Your part is the insulating ring in the outer wall of a vacuum feedthrough. It separates an earthed Kovar sleeve from a Kovar cup at 2.5 kV DC, with air outside and vacuum inside.

Datum is the floor of the sleeve's seat. The seat is 19.0 mm across and 2.5 mm deep, but the sleeve's rim overhangs the ring as far as 4.4 mm from the datum. The cup has a seat of the same size at the other end and covers 2.5 mm. We want at least 4 mm bare between the two metals. Joints to both must be vacuum tight, with no trapped gas behind them. A 12.7 mm conductor at the cup's voltage runs through the middle.

The cup passes on 100 N sideways from a hand that leans on either end of the feedthrough, acting 33.4 mm from the datum on the cup's side or 73 mm from it on the sleeve's side. Bakes reach 450 °C. Make 400 a year.

Alumina insulates, stands the bake and can be metallised for brazing. The length adds up from the joints: 4.4 + 2.5 mm covered and 4.6 mm bare make 11.5 mm.

The ring is 18.88 mm outside, which leaves 0.12 mm in the seats; metallising and nickel take about half of that and the filler the rest. The 15 mm bore clears the conductor by 1.15 mm and leaves a wall of 1.94 mm. Bending is worst at the cup's end, with the load on the sleeve's side, but slight: 100 × (73 + 11.5) / 397 = 21.3 MPa, where alumina bears about 300 MPa.

It is pressed and fired. Firing strays by about 1%, or 0.19 mm on this diameter, more than the whole fit, so outside and ends are ground afterwards.

A notch 1.5 mm wide and 0.4 mm deep crosses each end and vents the corner of the seat. It is pressed in before firing. All round edges are chamfered 0.2 mm against chipping.

CAD program (OpenSCAD, mm):

```openscad
// Ceramic break.

$fn = 96;

land_play = 0.12;  // at the ceramics' lands, where metallising and nickel take 0.06
edge = 0.2;
break_seat_d = 19;
break_d = break_seat_d - land_play;
break_bore = 15;
break_l = 11.5;
notch_w = 1.5;
notch_depth = 0.4;

// tube with all four circular edges chamfered
module tube(d, bore, l, c) {
    ri = bore / 2;
    ro = d / 2;
    rotate_extrude()
        polygon([
            [ri + c, 0], [ro - c, 0],
            [ro, c], [ro, l - c],
            [ro - c, l], [ri + c, l],
            [ri, l - c], [ri, c]
        ]);
}

difference() {
    tube(break_d, break_bore, break_l, edge);
    // vent the corners of the seats
    for (z = [0, break_l])
        translate([0, 0, z])
            cube([break_seat_d, notch_w, 2 * notch_depth], center = true);
}
```
